Needed: 200,000 a year of one piece that serves as the outward forearm half on both arms of a toy robot. An inward half closes on it at a flat seam. Sizes are from the elbow axis and the seam.

- The upper arm ends in an eye 12 mm wide, centred on the seam, with a 5 mm bore and up to 8.3 mm radius. It is hollow, and bears on the pivot only through its two cheeks, 1.5 mm thick. From 8.7 mm above the elbow the arm is round, up to 8.7 mm in radius. On each cheek of the eye is a stop lug 1.8 mm high, from 3.6 to 6.2 mm radius and 30 degrees wide, set 35 degrees forward of the arm's line. The elbow bends from 0 to 70 degrees.
- The elbow must hold any pose, with friction that can be set at assembly.
- The fist has a neck of 11 x 13 mm, 1.7 mm long, behind which a flange stands out 1.2 mm all round. The wrist is 36 mm from the elbow.
- A separate guard covers the outside. Its two 2.6 mm pins stand on the centre line, 13.5 and 29.5 mm from the elbow.
- Loads: 90 N pull at the fist, 0.34 N m twist at the elbow.

One piece for both arms has to work when turned over, so everything is symmetrical about the forearm's centre line. The stop recess therefore reaches 50.3 degrees to both sides, and each arm uses both ends of it.

It is an ABS half shell, injection moulded on its seam, with 1.5 mm walls round the hollow part.

The pivot is a boss, 4.6 mm at its tip, that reaches through the eye and ends 0.3 mm short of the inner half's ear. A tapping screw from the inner side then squeezes the eye between the two halves' ears before the boss bottoms, and that sets the friction. The screw also ties the boss's tip to the inner ear, so each end takes half of the 90 N: 45 / 14 = 3 MPa in shear round the pilot hole.

The second screw goes in from outside, 22 mm from the elbow, where the guard will hide it. Two pegs line up the halves.

At the wrist, half of an 11.2 x 13.2 mm window closes round the fist's neck and traps the flange. Two 2.7 mm holes take the guard's pins.

The part in build123d (millimetres):

```python
"""Forearm outer."""

import functools
import math
from build123d import *

def toward(point, length, angle):
    """The point that lies so far away, at an angle from +X."""
    return point[0] + length * math.cos(math.radians(angle)), point[1] + length * math.sin(math.radians(angle))


WALL = 1.5
RIB = 1.2
DRAFT = 1.0
LEAST_DRAFT = 0.7  # on bosses, ribs and faces that fit
PLAY = 0.1
PILOT_D = 1.8
PILOT_DEPTH = 9
CLEAR_D = 2.5
BOSS_D = 4.6
WELL_D = 4.8
WELL_FLOOR = 1.5
PEG_D = 1.8
PEG_POST_D = 2.8
PEG_LENGTH = 2.5
ELBOW_RANGE = (0, 70)
ARM_R = 8.1
ARM_PLATE = (0.6, 23.5)  # raised on the upper arm's outer half: rise, and its end from the shoulder
ELBOW_ROOM = ARM_R + ARM_PLATE[0] + 0.4
DRUM_HALF = 6
ELBOW_EAR = (5.8, 11)  # radius, and its face from the seam
ELBOW_STOP = (3.6, 6.2, 15, 1.8)  # inner and outer radius, half angle and height of the stop lugs
FOREARM = [(6, 10.2), (9, 12.8), (14, 14.2), (20, 14.2), (28, 12.8), (36, 10.2)]  # from the elbow, radius
FOREARM_GROOVES = [(10.5, 13.4), (16.5, 14.3)]
FOREARM_SCREW = (-22, 0)
FOREARM_PEGS = [(-15, 9), (-15, -9)]
WRIST = FOREARM[-1][0]
GUARD_PEGS = [(-13.5, 0), (-29.5, 0)]
GUARD_PEG_D = 2.6
WRIST_NECK = (5.5, 6.5, 3)  # half width, half height, corner
ACROSS = Plane(origin=(0, 0, 0), x_dir=(0, 0, -1), z_dir=(1, 0, 0))  # outline in -Z and Y, drawn along X


def grown(outline, by):
    """The outline with each side moved outward; by may hold a distance for each corner."""
    points = [Vector(*p) for p in outline]
    corners = list(zip(points[-1:] + points[:-1], points, points[1:] + points[:1]))
    turn = math.copysign(1, sum(b.cross(c).Z for _, b, c in corners))
    out = []
    for (a, b, c), far in zip(corners, by if isinstance(by, list) else [by] * len(points)):
        m, n = (way.normalized().cross(Vector(0, 0, turn)) for way in (b - a, c - b))
        out.append(tuple(b + (m + n) * (far / max(1 + m.dot(n), 0.3)))[:2])
    return out


def ring(outline, z, radius=0):
    wire = Wire.make_polygon([(x, y, z) for x, y in outline])
    return Face(wire).fillet_2d(radius, wire.vertices()).outer_wire() if radius else wire


def prism(outline, z0, z1, draft=DRAFT, radius=0, at=Plane.XY):
    """The outline at z0, drawn to z1; it narrows on the way by the draft."""
    taper = abs(z1 - z0) * math.tan(math.radians(draft))
    return at * Solid.make_loft([ring(outline, z0, radius), ring(grown(outline, -taper), z1, radius and max(radius - taper, 0.3))], ruled=True)


def oblong(x0, x1, y0, y1):
    return [(x0, y0), (x1, y0), (x1, y1), (x0, y1)]


def post(centre, d, z0, z1, draft=LEAST_DRAFT, at=Plane.XY):
    """A round post, d across at z0; it widens toward z1 by the draft."""
    plane, length = Plane(origin=(*centre, z0), z_dir=(0, 0, z1 - z0)), abs(z1 - z0)
    far = d / 2 + length * math.tan(math.radians(draft))
    return at * (Solid.make_cone(d / 2, far, length, plane) if draft else Solid.make_cylinder(d / 2, length, plane))


def spun(profile):
    """A solid of revolution about X through a smooth curve of (x, radius)."""
    curve = Edge.make_spline([Vector(x, 0, -r) for x, r in profile])
    corners = [curve @ 1, Vector(profile[-1][0], 0, 0), Vector(profile[0][0], 0, 0), curve @ 0]
    return Solid.revolve(Face(Wire([curve, *(Edge.make_line(a, b) for a, b in zip(corners, corners[1:]))])), 360, Axis.X)


def groove(x, radius):
    """A shallow V round X, in a face of that radius."""
    return Solid.revolve(Face(Wire.make_polygon([(x, 0, 0.35 - radius), (x - 1.2, 0, -0.9 - radius), (x + 1.2, 0, -0.9 - radius)])), 360, Axis.X)


def sector(centre, r0, r1, middle, half, z0, z1):
    """Part of a ring about Z, so many degrees to each side of the middle."""
    side = Face(Wire.make_polygon([(r0, 0, z0), (r1, 0, z0), (r1, 0, z1), (r0, 0, z1)]))
    return Pos(*centre) * Rot(0, 0, middle - half) * Solid.revolve(side, 2 * half, Axis.Z)


def cut(*tools):
    add(list(tools), mode=Mode.SUBTRACT)


def keep_above_seam(level=0):
    split(bisect_by=Plane.XY.offset(level), keep=Keep.TOP)


def hollow(room, *standing):
    """Takes the room out of a half shell, and leaves the bosses and ribs that stand in it."""
    keep_above_seam()
    cut(room.cut(*standing) if standing else room)


def bosses(points, d=BOSS_D, foot=0):
    return [post(p, d, foot, 35) for p in points]


def pilots(points, depth=PILOT_DEPTH, foot=0):
    """Holes for tapping screws, with a lead-in."""
    return [post(p, PILOT_D - 0.1, foot + depth, foot - 1) + post(p, PILOT_D, foot + 0.5, foot - 0.1, 35) for p in points]


def well_tubes(points):
    return bosses(points, WELL_D + 2 * RIB)


def wells(points, floor=WELL_FLOOR, grow=0):
    """Sunk seats for screw heads."""
    return [post(p, WELL_D + grow, floor - grow / 2, 35) for p in points]


def screw_holes(points):
    return [post(p, CLEAR_D, -1, 12, 0) for p in points]


def pegs(points):
    return [post(p, PEG_D, -PEG_LENGTH + 0.3, 0, 0) + post(p, PEG_D, -PEG_LENGTH + 0.3, -PEG_LENGTH, -40) for p in points]


@functools.cache
def forearm_form(inset=0):
    with BuildPart() as form:
        add(spun([(-s, r - 1.05 * inset) for s, r in FOREARM[::-1]]))
        if inset:
            add(prism(oblong(inset - WRIST, -ELBOW_ROOM - inset, -20, 20), -1, 20), mode=Mode.INTERSECT)
    return form.part


def elbow_gap(grow=0):
    """Room for the upper arm's end, at the full bend either way up."""
    r, tilt = ELBOW_ROOM + grow, 90 - ELBOW_RANGE[1]
    nose = toward((0, 0), r / math.cos(math.radians(tilt)), 180)
    up, down = toward(nose, 25, 90 - tilt), toward(nose, 25, tilt - 90)
    return prism([nose, down, (15, down[1]), (15, up[1]), up], -1, DRUM_HALF + grow, LEAST_DRAFT, radius=r - 1)


def elbow_track(grow=0):
    """The recess in each ear that the upper arm's lug runs in; its ends are the elbow's stops."""
    r0, r1, span, high = ELBOW_STOP
    half = span + (ELBOW_RANGE[1] - ELBOW_RANGE[0]) / 2 + 0.3
    return sector((0, 0), r0 - 0.2 - grow, r1 + 0.2 + grow, 180, half + 10 * grow, DRUM_HALF - 1, DRUM_HALF + high + 0.2 + grow)


def wrist_outline(grow=0):
    return oblong(-WRIST_NECK[0] - grow, WRIST_NECK[0] + grow, -WRIST_NECK[1] - grow, WRIST_NECK[1] + grow)


def wrist_window(grow=0):
    return prism(wrist_outline(PLAY + grow), -WRIST - 3, WALL + 1 - WRIST, 0, WRIST_NECK[2], ACROSS)


def forearm_half(*standing):
    radius, out = ELBOW_EAR
    with BuildPart() as half:
        add(forearm_form() & prism(oblong(-WRIST, 0, -20, 20), 0, 20, LEAST_DRAFT))
        cut(*[groove(-s, r) for s, r in FOREARM_GROOVES])
        with BuildSketch(Plane.XY.offset(DRUM_HALF)):
            with Locations((-4, 0)):
                SlotCenterToCenter(8, 2 * radius)
        extrude(amount=out - DRUM_HALF - 1.5, taper=3)
        add(post((0, 0), 2 * radius - 0.8, out - 2, out, -12))
        cut(elbow_gap())
        hollow(forearm_form(WALL), *standing)
        cut(wrist_window(), elbow_track())
    return half.part


tip = 0.3 - DRUM_HALF  # short of the inner ear, so that the screw squeezes the upper arm
with BuildPart() as arm:
    add(forearm_half(*well_tubes([FOREARM_SCREW]), *bosses(FOREARM_PEGS, PEG_POST_D)))
    add([post((0, 0), BOSS_D, tip, DRUM_HALF + 0.5), *pegs(FOREARM_PEGS)])
    cut(*pilots([(0, 0)], 11, tip), *wells([FOREARM_SCREW]), *screw_holes([FOREARM_SCREW]), post((0, 0), WELL_D, DRUM_HALF + 2, 15))
    cut(*[post(p, GUARD_PEG_D + PLAY, 8, 20, 0) for p in GUARD_PEGS])

result = arm.part
```
